A bent 8 mm rod, the bail, swings across a switch box and moves its blades. This bracket, inside the 1.5 mm steel left wall, bears one end of the bail and stops it in the off position. Datum: the bail's axis at the wall's inner face.

- The rod's end lies on the axis, straight from 0.5 to 7.5 mm off the wall; it then bends into a leg that runs radially, its centre 17.5 mm off the wall
- The leg is straight from 10 to 36 mm radius
- It swings 42 degrees, from 56 degrees (on) to 98 degrees (off), measured from the line end upwards
- Stop it at 98 degrees; it arrives with about 1 J, an estimate still to be tested
- Bearing load up to 224 N: 10.3 Nm from hand and spring, at the bail's 46 mm radius
- The bracket must not pierce the wall
- Dry indoor use
- 2,000 a year

Bearing and stop are one piece of 2 mm mild steel, so their distance doesn't depend on how two brackets were welded. It is laser cut, folded, spot welded to the wall and painted; at 2,000 a year that needs no die.

The bearing arm steps 4 mm off the wall. Its 8.3 mm hole then sits on the straight part of the rod, with 3.5 mm of rod beyond it. Flat on the wall, the hole would catch only the last 1.5 mm. The worst load gives 224 N / (8 x 2 mm) = 14 MPa.

The stop is a flange bent up at 35 mm radius, near the outer end of the leg's straight part. It is 10 mm high and passes 3.5 mm under the swinging leg. At one place it rises to 21 mm, and the leg lands on the edge there. The blow runs in the plane of the sheet, where it is stiffest. The flange is 56 mm long in the same direction, so welds at both ends resist tipping by a blow 17.5 mm off the wall.

The model, in OpenSCAD:

```openscad
// Bail bracket. On the left wall: the bail's bearing, and a lug whose edge stops it when off. The lug's flange is spot welded at both ends and between.

$fn = 96;

ROD = 8;
BAIL_OFF = 98;
// the bail's stop when off
BAIL_STOP_R = 35;
BAIL_STOP_W = 6;
BAIL_STOP_H = 21;
FLANGE_L = 56;
FLANGE_H = 10;
SOCKET_D = 8.3;

end = FLANGE_L / 2;
edge = ROD / 2;
eps = 0.01;

function polar(r, angle) = r * [cos(angle), sin(angle)];
function heading(from, to) = atan2(to.y - from.y, to.x - from.x);

// One side of a bent sheet, at a distance d to the left of its middle line; r: the middle line's bend radius.
function side(path, r, d) = let (last = len(path) - 1) [
    path[0] + polar(d, heading(path[0], path[1]) + 90),
    for (i = [1:last - 1])
        let (
            before = heading(path[i - 1], path[i]),
            turn = heading(path[i], path[i + 1]) - before,
            s = sign(turn),
            setback = r * tan(abs(turn) / 2),
            centre = path[i] - polar(setback, before) + polar(s * r, before + 90),
            steps = ceil(abs(turn) / 360 * $fn)
        )
        for (k = [0:steps])
            centre + polar(r - s * d, before - s * 90 + turn * k / steps),
    path[last] + polar(d, heading(path[last - 1], path[last]) + 90)
];

// Sheet of thickness t, bent along a middle line in XZ; the inside radius of each bend is t.
module strip(path, t, width) {
    left = side(path, 1.5 * t, t / 2);
    right = side(path, 1.5 * t, -t / 2);
    rotate([90, 0, 0])
        linear_extrude(width, center = true)
            polygon(concat(right, [for (i = [len(left) - 1:-1:0]) left[i]]));
}

// A tab that runs out of a flat piece along x, and is bent square at the origin, up to reach.
module ear(t, width, reach, root) {
    strip([[-root, t / 2], [0, t / 2], [0, reach]], t, width);
}

module lug() {
    rotate([90, 0, 90])
        linear_extrude(2, center = true)
            polygon([
                [edge - 3, FLANGE_H - eps], [end, FLANGE_H - eps], [end, FLANGE_H],
                [edge + BAIL_STOP_W, BAIL_STOP_H], [edge, BAIL_STOP_H],
                [edge, FLANGE_H + 3], [edge - 3, FLANGE_H]
            ]);
}

difference() {
    union() {
        strip([[-32, 1], [-15, 1], [-10, 5], [18, 5]], 2, 20);
        translate([-32, 10 - eps, 0])
            cube([13, 10 + eps, 2]);
        rotate(BAIL_OFF)
            translate([BAIL_STOP_R, 0, 0]) {
                ear(2, FLANGE_L, FLANGE_H, 15);
                lug();
            }
    }
    cylinder(d = SOCKET_D, h = FLANGE_H);
}
```
